We need a small stand that holds the fixed end of a hanging cable drag chain, 40 a year. It stands on the floor of an upright steel channel, 2.5 mm thick and 125 mm wide inside. Take the channel's floor and its middle line as datum.

The chain's end bracket has a flat foot, 120 mm wide and 60 mm high, which must sit 80 mm in front of the floor. Two M6 screws hold it, 30 mm either side of the middle and level with each other. The chain's pins lie 37 mm further out. Chain and cables pull down with up to 150 N.

Four cables of 8 to 23 mm climb the channel right behind the bracket, with their centres 19.5 mm off the floor and up to 32 mm either side of the middle. They must get past the stand. Indoor workshop, with flux dust.

The stand has to bridge 80 mm and still let four cables through, so a hollow piece suits better than a block or a bracket. I take a 60 mm length of 120 × 80 × 6 mm rectangular tube in S235, with its bore upright. The cables climb through the 108 × 68 mm opening, and the tube's far wall is the seat for the bracket.

At 120 mm wide it leaves 2.5 mm on each side in the channel. The load is small: 150 N at 117 mm from the weld is 18 N m. The wall is set by the threads, since 6 mm gives an M6 screw six turns without a loose nut to hold inside the tube. Both holes lie at mid-length, 60 mm apart.

Making it takes two saw cuts, two tapped holes and some filing. The thickest cable passes only 2 mm from the bore's wall, where a sharp sawn edge would chafe its sheath. So the bore's edges are filed round at both ends, to about 1 mm, before the stand is welded in. It is welded in and painted with the channel, with the threads masked.

The part in CadQuery (millimetres):

```python
"""Chain stand. Its bore runs along z; the channel's floor lies at x = 40, its middle line at y = 0, and the bracket's seat at x = -40."""

import cadquery as cq

LINK_W = 120
END_SCREWS = [(70, -30), (70, 30)]
STAND_DEPTH, STAND_L, SMALL_WALL = 80, 60, 6
EDGE_R = 1  # filed on both ends of the bore, so that they don't chafe the cables


def rounded_block(w, h, r):
    return (
        cq.Workplane("XY")
        .rect(w, h)
        .extrude(STAND_L)
        .edges("|Z")
        .fillet(r)
    )


def hollow_section(w, h, wall, r):
    return rounded_block(w, h, r).cut(rounded_block(w - 2 * wall, h - 2 * wall, r - wall))


bore_zone = cq.selectors.BoxSelector(
    (-(STAND_DEPTH - SMALL_WALL) / 2, -(LINK_W - SMALL_WALL) / 2, -1),
    ((STAND_DEPTH - SMALL_WALL) / 2, (LINK_W - SMALL_WALL) / 2, STAND_L + 1),
    boundingbox=True,
)

screw_holes = (
    cq.Workplane("YZ", origin=(-STAND_DEPTH / 2, 0, STAND_L / 2))
    .pushPoints([(y, 0) for _, y in END_SCREWS])
    .circle(6 / 2)
    .extrude(SMALL_WALL)
)

stand = (
    hollow_section(STAND_DEPTH, LINK_W, SMALL_WALL, 2 * SMALL_WALL)
    .faces("|Z")
    .edges(bore_zone)
    .fillet(EDGE_R)
    .cut(screw_holes)
)

result = stand
```
